The plastic covers of an outdoor robot are held near the top by one M5 screw on each side. Design the piece that hangs from the steel deck and takes that screw.

Datum: the screw's axis where it meets the cover's seat, an upright plane.
- The deck's underside is 57 mm above the datum. The deck is 3 mm mild steel and reaches about to the seat plane.
- The screw is M5 x 25 and comes in square to the seat; 17 mm of it is taken up by the covers.
- The cover's tongue bears on the seat; its rear edge is 10 mm behind the screw's axis.
- Someone leaning on the cover can push with 200 N along the screw.
- It stands in damp air.

Twenty are needed a year.

The push of 200 N acts 57 mm below the deck, so the root sees 11.4 N m. A flat tab 20 mm wide, which ends level with the tongue's rear edge, carries that at 85 MPa in 6.35 mm plate. In 3 mm plate it would be 380 MPa, well past the yield of mild steel. The 3 mm deck takes the same moment, but over a wider strip: about 32 mm of width is enough to stay below yield.

The thickness also makes the thread. Of the screw's 25 mm, 8 mm is left behind the seat, so all 6.35 mm of an M5 thread is used and no weld nut is needed.

The tab is laser cut from mild steel, tapped, and welded by its square upper end under the deck. It runs 10 mm past the screw's axis, and its two lower corners are rounded to 5 mm. With no folds, the piece has no hand and fits either side. Against the damp it is powder coated together with the deck after welding, with its thread plugged.

The model, in CadQuery:

```python
"""Upper tab. Drawn flat, with the datum at the origin: y points up to the deck, and z out of the seat toward the cover."""

import cadquery as cq

T30 = 3.04
T64 = 6.35
COVER_SCREW_Z = (152, 410)
DECK_TOP = 470
DECK_Z = DECK_TOP - T30
TAB_W = 20

rise = DECK_Z - COVER_SCREW_Z[1]

tab = (
    cq.Workplane("XY")
    .center(0, (rise - 10) / 2)
    .rect(TAB_W, rise + 10)
    .extrude(-T64)
    .edges("|Z")
    .edges("<Y")
    .fillet(5)
    .faces(">Z")
    .workplane(origin=(0, 0, 0))
    .hole(5)
)

result = tab
```
